The robot's wrist ends in a reducer, and customers bolt grippers to a standard face. Your part joins the two.

Datum: the reducer's output face, looking down.
- Output: 110 across, standing 22 out of its case, with eight M8 threads, 16 deep, on a 60 circle. It has no other centring.
- Tool face, at most 35 below the datum: ISO 9409-1-125-6-M10. That means six M10 threads on a 125 circle, an 80 H7 register and a 10 mm dowel hole on the same circle, midway between two threads.

Grippers and load weigh up to 150 kg. The drive peaks at 325 N m, and swinging tilts the joint with 0.9 kN m. Tools are changed now and then, so the threads must last. One per robot, 120 a year.

Both joints are round and must run true to each other, so the flange is turned from C45, then drilled, tapped and reamed in one set-up.

On top, a rim 4 mm high closes round the 110 output and centres the flange. It stays 18 mm clear of the reducer's case. Below, the 80 register is 15 deep, so it also swallows the heads of the eight M8 screws. The web left between is 13 mm, which lets M8 × 25 screws reach 12 mm into the output.

With about 16 kN each, those screws hold 8 × 16,000 × 0.1 × 0.03 = 384 N m by friction, above the 325 peak. Tilting adds less than 3 kN to any of them.

The body is 28 thick and 160 across, which gives the M10 threads more depth than they need and 12 mm of steel outside them. It is blackened.

The dowel hole is reamed to 10 H7, as the standard face has it. At 9.97, a press fit, it would be 0.03 too small for a gripper's 10 mm pin to enter by hand. The pin therefore stays with the gripper, whose designer is asked to press a 10 h8 pin into the gripper's plate, in a hole 9.97 across.

CAD program (OpenSCAD, mm):

```openscad
// Tool flange. Origin on the tool face. The recess on top centres it on the reducer.

$fn = 192;

CLEAR_M8 = 9;
LEAD_IN = 0.5;
SMALL_RV_OUT = 110;
SMALL_RV_OUT_PCD = 60;

// ISO 9409-1-125-6-M10
FLANGE = 160;
FLANGE_T = 28;
FLANGE_PCD = 125;
FLANGE_REGISTER = 80;
FLANGE_RECESS = 15;
FLANGE_SPIGOT = 4;
FLANGE_DOWEL = 10;

eps = 0.01;

function polar(radius, angle) = [radius * cos(angle), radius * sin(angle)];

function circle_of(pcd, count, start = 0) =
    [for (k = [0 : count - 1]) polar(pcd / 2, start + 360 * k / count)];

SMALL_OUT_HOLES = circle_of(SMALL_RV_OUT_PCD, 8);
FLANGE_HOLES = circle_of(FLANGE_PCD, 6, 30);
FLANGE_PIN = polar(FLANGE_PCD / 2, 0);

r = FLANGE / 2;
register = FLANGE_REGISTER / 2;
spigot = SMALL_RV_OUT / 2;
e = LEAD_IN;
top = FLANGE_T + FLANGE_SPIGOT;

// A solid of revolution about z from its half section (radius, z).
module turned(points) {
    rotate_extrude()
        polygon(points);
}

// Through holes along z.
module holes(points, d) {
    for (p = points)
        translate([p[0], p[1], -eps])
            cylinder(d = d, h = top + 2 * eps);
}

module flange() {
    difference() {
        turned([
            [0, FLANGE_RECESS],
            [register, FLANGE_RECESS],
            [register, e],
            [register + e, 0],
            [r - 1, 0],
            [r, 1],
            [r, top - 1],
            [r - 1, top],
            [spigot + e, top],
            [spigot, top - e],
            [spigot, FLANGE_T],
            [0, FLANGE_T]
        ]);
        holes(SMALL_OUT_HOLES, CLEAR_M8);
        holes(FLANGE_HOLES, 10);
        holes([FLANGE_PIN], FLANGE_DOWEL);  // reamed to H7; the pin is the gripper's
    }
}

flange();
```
